Four microphones on one circuit board listen through the plastic face of a talking robot. Something must join board and face so that each microphone hears only its own port, and not its neighbours or the loudspeakers inside the head.

The board is 136 x 18 mm, weighs about 7 g and has nothing else to hold it. Its sound holes lie on its long middle line, 18 and 54 mm to each side of the centre. The face is flat, 3 mm thick, with a 1.5 mm bore opposite each hole. Around the board the head's shell leaves an opening of 140 x 21 mm.

Sound paths should be short and even in width. Indoor use, 200 pieces a year.

Sealing and holding can be one job here, since the board weighs only 7 g. I use double-sided foam tape, 1 mm thick. It gives enough to close on both surfaces and needs no screws through the face.

The outline is 134 x 16 mm, 1 mm inside the board's edge all round, so no sticky rim shows or catches dust. Between neighbouring ports 34.5 mm of foam remains, which separates the microphones.

The four holes are 1.5 mm, the same as in the face. Face and gasket together then make one even bore 4 mm long, without a wider chamber that would colour the sound. Pins through the ports line the tape up when it is stuck on. It is laser-cut, so it needs no tool.

The model, in build123d:

```python
"""Microphone gasket."""

from build123d import *

MIC_PORTS = (-54, -18, 18, 54)
MIC_BORE = 1.5
GASKET_T = 1
KEY_D = 82
SENSOR_POSTS = ((-18, 17), (18, 17))
BOARDS = {
    "Power board": ((150, 110), [(x, y) for x in (-70, 70) for y in (-50, 29)],
                    {"battery": (-50, -44), "switch": (-14, -44), "charge": (-65, -30), "stop": (68, -35), "head": (68, -18), "motion": (68, 8), "left wheel": (-68, 10), "right wheel": (-68, -8)}),
    "Motion board": ((110, 80), [(x, y) for x in (-50, 50) for y in (-35, 35)],
                     {"power": (-49, -8), "head": (-49, 16), "left bus": (-10, -34), "right bus": (-32, -34), "left servo": (38, 34), "right servo": (-38, 34), "left angle": (23, 34), "right angle": (-23, 34),
                      "key": (0, 34), "radar": (-16, 18), "sonar 1": (12, -34), "sonar 2": (32, -34), "sonar 3": (49, -12), "sonar 4": (49, 12)}),
    "Wheel driver": ((100, 68), [(x, y) for x in (-45, 45) for y in (-29, 29)],
                     {"power": (-23, 27), "bus": (24, 27), "motor": (-24, -28), "brake": (0, -28), "encoder": (22, -28), "cliff": (45, 14), "sonar": (45, 0), "edge": (45, -13)}),
    "Angle board": ((44, 34), [(x, y - 7) for x, y in SENSOR_POSTS], {"lead": (0, 11)}),
    "Key board": ((KEY_D, KEY_D), [], {"lead": (0, -11)}),
    "Audio board": ((96, 70), [(x, y) for x in (-43, 43) for y in (-30, 30)],
                    {"neck power": (26, -28), "neck data": (0, -29), "display": (-26, -28), "computer": (42, -10), "signals": (42, 12), "fan": (0, 29), "left speaker": (-22, 29), "right speaker": (22, 29)}),
    "Microphone board": ((136, 18), [], {"lead": (0, 0)}),
    "Computer": ((102, 146), [(x, y) for x in (-46, 46) for y in (-68, 68)], {}),
    "Radar": ((72, 24), [(-32, 0), (32, 0)], {"lead": (18, 0)}),
}


def holes(spots, d, plane=Plane.XY, depth=None):
    with Locations(plane), Locations(*spots):
        Hole(d / 2, depth)


def rounded(size, plane=Plane.XY, grow=0):
    with BuildSketch(plane) as sketch:
        RectangleRounded(size[0] + 2 * grow, size[1] + 2 * grow, size[2] + grow)
    return sketch.sketch


with BuildPart() as gasket:
    extrude(rounded((*BOARDS["Microphone board"][0], 3), grow=-1), GASKET_T)
    holes([(x, 0) for x in MIC_PORTS], MIC_BORE)

result = gasket.part
```
